In an underwater gripper, a forked crosshead drives each jaw through a link. This pin is the hinge between fork and link.

- Datum: the middle of the fork's slot, which is 8.4 mm wide.
- The ears reach from 4.2 to 8.8 mm on either side. One has a reamed 10 mm hole, the other a reamed 9 mm hole, in line.
- The link is 8 mm thick and has a plain bush of 10 mm bore.
- The crosshead slides between two cheeks that stand 9 mm either side of the datum. The pin must never touch them.
- Load: up to 9.9 kN across the pin, while the link swings through 56°.
- The pin must not turn in the fork or creep sideways, and there is no room for a head or clip.
- Sea water and grit, with zinc anodes near by.
- Twelve a year.

With no room for a head or clip, the pin has to hold itself. I step it. A 9.025 mm end is pressed into the 9 mm hole with 0.025 mm of interference, and the rest, at 9.96 mm, slides through the other ear and the bush. The step stops against the inside of the pressed ear, which sets the depth.

It is 17 mm long and ends 0.3 mm inside each ear's face, so it can't reach the cheeks. Chamfers of 0.5 mm lead both ends in.

Shear at the smaller diameter is 9,900 / (2 × 64) = 77 MPa. Bending decides: with the pin held at the middle of its length in each ear, the moment is 4,950 × (6.35 − 2) = 21.5 N m, or about 222 MPa. Stainless 420 at 32 HRC yields at 725 MPa and stays below the hardness at which the anodes' hydrogen could crack it.

The pin is turned from bar, and its running length is ground for the bush.

The model, in build123d:

```python
"""Cross pin. It passes through one ear of the crosshead and the drive link's bush, and is pressed into the other ear up to its shoulder"""

from build123d import *

RUN = 0.04  # off the shaft of a running fit
PIN_FIT = 0.025
LEAD = 0.5
CHEEK_IN = 9
DRIVE_T = 8
CROSS_PIN = 10
CROSS_SEAT = 9


def outline(*points):
    """A flat figure through corners (x, y) or (x, y, radius)."""
    with BuildSketch() as figure:
        Polygon(*[p[:2] for p in points], align=None)
        for p in points:
            if len(p) > 2:
                fillet(figure.vertices().sort_by_distance((*p[:2], 0))[0], p[2])
    return figure.sketch


def half_section(*points):
    """The half section of a round piece through corners (diameter, z) or (diameter, z, chamfer)."""
    corners = []
    for before, p, after in zip([points[-1], *points], points, [*points[1:], points[0]]):
        here = Vector(p[0] / 2, p[1])
        corners += [here + (Vector(q[0] / 2, q[1]) - here).normalized() * p[2] for q in (before, after)] if len(p) > 2 else [here]
    return Plane.XZ * outline(*[(c.X, c.Y) for c in corners])


CROSS_END, CROSS_STEP = CHEEK_IN - 0.5, -DRIVE_T / 2 - 0.2

d, seat = CROSS_PIN - RUN, CROSS_SEAT + PIN_FIT
with BuildPart() as pin:
    revolve(half_section((0, -CROSS_END), (seat, -CROSS_END, LEAD), (seat, CROSS_STEP), (d, CROSS_STEP), (d, CROSS_END, LEAD), (0, CROSS_END)), Axis.Z)

result = pin.part
```
